This part of a robot arm turns on the base's turntable and encloses the shoulder drive. Datum: drive axis z, front face z = 0, drive at negative z. The base's axis is x, at z = -47.

- Front: bearing ring 80 mm across with a 60 mm sleeve; sixteen M3 on 74 mm, one 2.5 mm dowel.
- Stator: 60 mm across, bonded in, rear face at z = -53.4; windings and sensors reach -60.4.
- Brake (three M2.5 on 33 mm) and board posts (four on 44 mm) seat at z = -66.4. One brass post earths the part through its thread. An 18 mm hub turns ahead of them.
- Board: outer face at z = -88; the motor's plug slides in from the side away from the base.
- Back: closed by a cap 80 mm across, with three M2.5 on 74 mm.
- Turntable: face at x = 52.5, 56 mm pilot, six M3 on 68 mm, 3 mm dowel; screw heads stand 6.5 mm proud.
- A supply lead enters by an M12 gland.
- Loads: up to 54 N m about z, and as much about x.
- 40 a year; keep it light.

Two axes cross at right angles here, so the part is a T: an 80 mm barrel for the drive and a 78 mm stem for the turntable. At 40 a year I mill it from a block of 6061-T6 and anodise it, with the earthing post's thread masked to stay bare.

From the front, a 60.04 mm bore takes the sleeve and the bonded stator, and a step to 58.4 mm stops the stator at z = -53.4. A 5 mm wall behind the windings carries brake and board. It has a 20 mm hole for the hub, and a window and a slot for the motor's plugs.

The stem's 56 mm pocket is 19.5 mm deep. It clears the turntable's screw heads and leaves 3 mm of metal to the drive's bore. A 10.1 mm hole leads the wires from it to the board. Round that hole the pocket's floor, at x = 33, breaks into the board's 68 mm room, which reaches x = 34. The gap is 16 mm wide, and its thin edges must be filed back and rounded before any wires go in.

The back is cut at 9°. On the far side the rim lies at z = -81, so the motor's plug slides in. A square cut there would slice into the stem, which reaches -86.

CAD program (build123d, mm):

```python
"""Shoulder housing."""

import math
from types import SimpleNamespace as Sizes
from build123d import *

SWING = 12
METRIC = {  # ISO 261 pitch, tap drill, clearance hole; ISO 4762 head and key
    2.5: Sizes(pitch=0.45, core=2.05, clear=2.9, head=4.5, key=2),
    3: Sizes(pitch=0.5, core=2.5, clear=3.4, head=5.5, key=2.5),
    4: Sizes(pitch=0.7, core=3.3, clear=4.5, head=7, key=3),
    5: Sizes(pitch=0.8, core=4.2),
    12: Sizes(pitch=1.5, core=10.5),
    16: Sizes(pitch=1.5, core=14.5),
}
DOWEL, HUB_DOWEL = Sizes(d=2.5, long=6), Sizes(d=3, long=8)
TIGHT = 0.02  # a dowel's hole on the side that keeps it
CLAMP_NIP, CLAMP_SHIM = 0.08, 0.2
LEAD_IN = 0.5  # chamfer of milled bores
TURNTABLE = Sizes(d=76, high=8, gap=0.5, pcd=68, screws=6, sink=4.5, sight=2.5, dowel=30)  # sight: holes in the rim, at the screws' heads
SLANT = 9  # the caps part on a slant: the housing is long at its stem, and the cap thin
BLEND = 5  # radius between barrel and stem
SHOULDER = Sizes(d=80, front=47, part=40, end=53, room=68, stem_d=78, stem=52.5, pilot=56, pocket=56, cap_screw=180)
PILOT_DEPTH = 3
STEM_FLOOR = 3  # metal between a stem's pocket and the drive
CABLE_WAY = 10  # from a stem's pocket to the room under the cap
BUSH = Sizes(bore=8, long=6, glue=0.1)  # guards the wires in the cable way
LEAD_SEAT = Sizes(d=18, deep=1.2, x=42, angle=45)  # on the back of the shoulder's stem
CAP = Sizes(edge=2.5, floor=2.5, ledge=1, notch=5, sink=2.8, screws=3, thread=7)
GEAR_17 = Sizes(name="strain wave reducer, cup component set 17, 100 to 1, 24 N m, with 48 h6 pilots", od=60, wide=6.5, pilot=48, lip=2.5, pcd=54, screws=12, pitch_d=43.18, cup=21.4, boss=27.2,
                spigot=3, bore=11, boss_pcd=19, hub=18.8, proud=4.6, shaft=8, grams=(70, 30, 45), rated=24, peak=54)
MOTOR_60 = Sizes(name="frameless torque motor 60 x 10, bore 33, 0.5 N m, Hall sensors", od=60, stack=10, head=4.5, gap_d=43, bore=33, rim=1.8, wire=1.6, grams=(67.9, 70, 53.6, 2.4))
OVERHANG = 2
HALL_BOARD = 2.5
ROLLER_30 = Sizes(name="crossed roller bearing 30 x 55 x 10, split outer ring, 8.36 kN", bore=30, od=55, wide=10, pitch_d=42.1, roller=3.8, shim_bore=45, grams=(70.7, 49.3))
WAVE_19 = Sizes(name="wave spring washer for bearing 626, 18.6 x 15.3 x 0.25, 25 N", od=18.6, bore=15.3, thick=0.25, high=1, grams=0.17)  # 1.9 high when free
BALL_6800 = Sizes(name="deep groove ball bearing 6800-2RS C3, 10 x 19 x 5", bore=10, od=19, wide=5, race=12.9, ball=2.4, grams=(3.2, 2.4), wave=WAVE_19)  # sealed, and keeps the gear's grease from the motor
BRAKE = Sizes(od=38, long=12, bore=12, pcd=33, flange=1.2, disc=2.5, disc_d=26, armature=1.8, gap=0.15, sleeve=4.4, hub=10.5, hub_long=5, screw=16)
ROD_D = 3
ROD_SEAL = Sizes(bore=ROD_D, od=6, wide=2, wall=0.4, grip=0.1)
NOSE = 4  # of a rotor shaft, past the wave generator
FRICTION_SHIM = 0.15  # between cup and hub, where six M3 hold 85 N m with it; and on both sides of the roller bearing's inner ring, where six M4 hold 190
CUP_RELIEF = 0.65  # with the shim and the cup's own step, 1 mm for its floor to flex
WINDING_ROOM = 1  # round the end windings, and twice that to the steel screw heads
WALL = Sizes(thick=5, bore=20, window=8)  # behind the motor; its window and its slot pass the motor's two plugs
FACE_GROOVE = Sizes(deep=0.75, cord=1)
RING = Sizes(thick=6, gap=1, sink=3.2, notch=6, pilot=1)  # the black joint rings
BOARD = Sizes(d=51, thick=1.6, flats=(42, 44), bay=16.5, bay_wide=19, bay_corner=1, posts=44, hole=2.7, clear=9.5)
MAGNET = Sizes(d=6, thick=2, gap=2.2, holder=7.5, proud=0.3, socket=2, rod_gap=0.2)


def drive(**sizes):
    """A drive's stations along its axis, from the output back to the board."""
    g = Sizes(**sizes)
    g.bore = g.gear.od + 0.04  # the stator is bonded in it
    g.ring_top = g.ring - CLAMP_NIP
    g.roller_top = g.ring + RING.pilot
    g.ledge = g.roller_top + CLAMP_SHIM
    g.roller_low = g.roller_top - g.roller.wide
    g.hub_top = g.roller_top + 2.5
    g.cup_seat = g.roller_low - g.collar_thick - CUP_RELIEF
    g.cup_end = g.cup_seat - FRICTION_SHIM
    g.spline_front = g.cup_end - g.gear.cup
    g.spline_back = g.spline_front - g.gear.wide
    g.rod_seal = g.spline_front + NOSE - ROD_SEAL.wide - 0.3
    g.front_seal = g.spline_front + g.gear.lip + FACE_GROOVE.deep
    g.face_ring = g.gear.pilot - 2 * FACE_GROOVE.cord
    g.flange_back = g.spline_back - 3
    g.ball_front = g.spline_back - 6
    g.stack_front = g.flange_back - 3 - 2 * WINDING_ROOM - g.motor.head
    g.stack_back = g.stack_front - g.motor.stack
    g.rotor_back = g.stack_back - OVERHANG
    g.set_screw = g.rotor_back - 4.5
    g.tail = g.rotor_back - 7.5
    g.wall_front = g.stack_back - g.motor.head - HALL_BOARD - 1
    g.wall_back = g.wall_front - WALL.thick
    g.board = g.wall_back - g.standoff
    g.shaft_end = g.board + BOARD.clear
    g.magnet = g.board + MAGNET.gap
    g.rod_end = g.magnet + MAGNET.thick + MAGNET.rod_gap
    g.leads_r = (g.motor.od / 2 - g.motor.rim + g.motor.gap_d / 2 + 1.3) / 2
    g.window_r = g.gear.od / 2 - CABLE_WAY / 2
    g.cable_way = g.wall_back - g.way_back
    g.wires = g.cable_way + 1.2
    return g


LARGE = drive(gear=GEAR_17, motor=MOTOR_60, roller=ROLLER_30, ball=BALL_6800, ring=10, clamp=RING.thick, brake=True, cup_room=45, hub_collar=38, collar_thick=3.2,
              hub_m=4, hub_pcd=21, hub_screws=6, dowel=(5.5, 0), body=46, neck=40, boss=24, bell=26, sleeve_ring=57, ring_screw=20, way_back=1, bush_sunk=4, slot_r=23.5, slot=21, standoff=20)
SHOULDER_JOINT = Sizes(name="Shoulder", drive=LARGE, d=SHOULDER.d, clamp_d=SHOULDER.d - 1, pcd=SHOULDER.d - 6, screws=16, grease=247.5)
UP, DOWN = (Align.CENTER, Align.CENTER, Align.MIN), (Align.CENTER, Align.CENTER, Align.MAX)
FLIP = Rot(180, 0, 0)


def polar(r, angle):
    return r * math.cos(math.radians(angle)), r * math.sin(math.radians(angle))


def circle(pcd, count, start=None):
    """Points on a bolt circle; without a start they straddle the x axis."""
    return [polar(pcd / 2, (180 / count if start is None else start) + k * 360 / count) for k in range(count)]


def on_top(z, points):
    return [Pos(x, y, z) for x, y in points]


def under(z, points):
    return [Pos(x, y, z) * FLIP for x, y in points]


def stem_face(h):
    return Plane((h.stem, 0, -h.front), x_dir=(0, 0, 1), z_dir=(1, 0, 0)).location


def on_stem(h, points):
    return [stem_face(h) * place for place in on_top(0, points)]


def drilled(places, d, depth, through=True, lead=0):
    """lead: how far the metal may rise round the mouth, on a slant or in a hollow."""
    return Sizes(places=places, d=d, depth=depth, through=through, lead=lead, m=0, ream=0)


def tapped(places, m, thread, depth=None, lead=0):
    """Without a depth for the drill, the hole is tapped through."""
    return Sizes(places=places, d=METRIC[m].core, depth=depth or thread, through=not depth, lead=lead, m=m, thread=thread, ream=0)


def reamed(places, d, depth, through=False):
    return Sizes(places=places, d=round(d - 0.2, 1), depth=depth + (0 if through else 0.8), through=through, lead=0, m=0, ream=d, thread=depth)


def dowel_hole(places, dowel=DOWEL, tight=False, play=0):
    return reamed(places, dowel.d + play - TIGHT * tight, dowel.long / 2 + 0.5)


def cut_holes(*patterns):
    """Holes in the part that is being built; threads are plain, at their major diameter."""
    for p in patterns:
        with Locations(*[place * Pos(0, 0, p.lead) for place in p.places]):
            Cylinder(p.d / 2, p.depth + p.lead, align=DOWN, mode=Mode.SUBTRACT)
            if p.m or p.ream:
                Cylinder((p.m or p.ream) / 2, p.thread + p.lead, align=DOWN, mode=Mode.SUBTRACT)


def drive_bores(g):
    """Diameters from the front face to the wall: for gear and stator, and for the end windings."""
    return [(g.bore, g.stack_back), (g.motor.od - 2 * (g.motor.rim - WINDING_ROOM), g.wall_front)]


def front_holes(j):
    return [tapped(on_top(0, circle(j.pcd, j.screws)), 3, 8.2, 9.7), dowel_hole(on_top(0, [(j.pcd / 2, 0)]), tight=True)]


POSTS = circle(BOARD.posts, 4)
BRAKE_SCREWS = circle(BRAKE.pcd, 3, 0)


def wall_holes(g):
    """For the shaft, the Hall lead, and the screws of board and brake."""
    plain = (([(0, 0)], WALL.bore), ([(g.window_r - 0.5, 0)], WALL.window))
    return [drilled(under(g.wall_back, points), d, WALL.thick) for points, d in plain] + [tapped(under(g.wall_back, POSTS + BRAKE_SCREWS * g.brake), 2.5, WALL.thick)]


def wall_slot(g):
    """For the three phase leads with their plug."""
    with BuildSketch(Plane.XY.offset(g.wall_back)) as sketch:
        with Locations((-g.slot_r, 0)):
            SlotOverall(g.slot, WALL.window, rotation=90)
    return sketch.sketch


def parting_z(h, x):
    return -h.front - h.part - x * math.tan(math.radians(SLANT))


def parting(h):
    return Plane((0, 0, parting_z(h, 0)), x_dir=(0, 1, 0), z_dir=(math.sin(math.radians(SLANT)), 0, math.cos(math.radians(SLANT))))


def cap_screws(h):
    return circle((h.d + h.room) / 2, CAP.screws, h.cap_screw)


def cap_holes(h):
    return tapped([Pos(x, y, parting_z(h, x)) * FLIP for x, y in cap_screws(h)], 2.5, CAP.thread, CAP.thread + 1.5, lead=0.5)


def tee(h):
    """The outside of a housing: barrel and stem, blended, and cut to its three faces."""
    with BuildPart() as body:
        with Locations((0, 0, -h.front)):
            Cylinder(h.d / 2, 2 * h.d, rotation=(0, 0, 180))
        with BuildSketch(Plane.YZ):
            with Locations((0, -h.front)):
                Circle(h.stem_d / 2)
        extrude(amount=h.d)
        fillet(body.edges().filter_by(GeomType.CIRCLE, reverse=True).filter_by(GeomType.LINE, reverse=True), BLEND)
        split(bisect_by=Plane.XY, keep=Keep.BOTTOM)
        split(bisect_by=parting(h), keep=Keep.TOP)
        split(bisect_by=Plane.YZ.offset(h.stem), keep=Keep.BOTTOM)
    return body.part


def cut_bores(mouth, bores, lead_in=LEAD_IN):
    """Stepped bores (diameter, depth) under a face, with a chamfer at the mouth."""
    with Locations(mouth):
        for d, depth in bores:
            Cylinder(d / 2, depth, align=DOWN, mode=Mode.SUBTRACT)
        if lead_in:
            Cone(bores[0][0] / 2, bores[0][0] / 2 + lead_in, lead_in, align=DOWN, mode=Mode.SUBTRACT)


def stem_bores(h, g=None):
    """With a drive, the pocket stops short of the drive's bore; without one, it opens into the barrel."""
    depth = h.stem - g.gear.od / 2 - STEM_FLOOR if g else h.stem - math.sqrt(h.room**2 - h.pocket**2) / 2 + 1
    return [(h.pilot, PILOT_DEPTH), (h.pocket, depth)] if h.pilot > h.pocket else [(h.pocket, depth)]


def cable_way(h, g):
    floor = stem_bores(h, g)[-1][1]
    return drilled([stem_face(h) * Pos(g.cable_way + h.front, 0, -floor)], CABLE_WAY + BUSH.glue, h.stem - floor - g.window_r + 0.5, through=False)


def drive_housing(h, j):
    g = j.drive
    with BuildPart() as housing:
        add(tee(h))
        cut_bores(Pos(), [(d, -z) for d, z in drive_bores(g)])
        cut_bores(Pos(0, 0, g.wall_back), [(h.room, h.d)], lead_in=0)
        extrude(wall_slot(g), WALL.thick, mode=Mode.SUBTRACT)
        cut_holes(*front_holes(j), *wall_holes(g), cable_way(h, g), cap_holes(h))
    return housing.part


TURNTABLE_SCREWS = circle(TURNTABLE.pcd, TURNTABLE.screws, -SWING)
TURNTABLE_DOWEL = [polar(TURNTABLE.pcd / 2, TURNTABLE.dowel - SWING)]
SHOULDER_STEM_HOLES = [tapped(on_stem(SHOULDER, [(x, -y) for x, y in TURNTABLE_SCREWS]), 3, 9.5, 11), dowel_hole(on_stem(SHOULDER, [(x, -y) for x, y in TURNTABLE_DOWEL]), HUB_DOWEL, tight=True)]
LEAD_PLACE = Pos(LEAD_SEAT.x, 0, -SHOULDER.front) * Rot(LEAD_SEAT.angle, 0, 0) * Pos(0, 0, SHOULDER.stem_d / 2 - LEAD_SEAT.deep)
LEAD_HOLE = tapped([LEAD_PLACE], 12, (SHOULDER.stem_d - SHOULDER.pocket) / 2)

with BuildPart() as housing:
    add(drive_housing(SHOULDER, SHOULDER_JOINT))
    cut_bores(stem_face(SHOULDER), stem_bores(SHOULDER, LARGE))
    with Locations(LEAD_PLACE):
        Cylinder(LEAD_SEAT.d / 2, LEAD_SEAT.deep + BLEND, align=UP, mode=Mode.SUBTRACT)
    cut_holes(*SHOULDER_STEM_HOLES, LEAD_HOLE)

result = housing.part
```
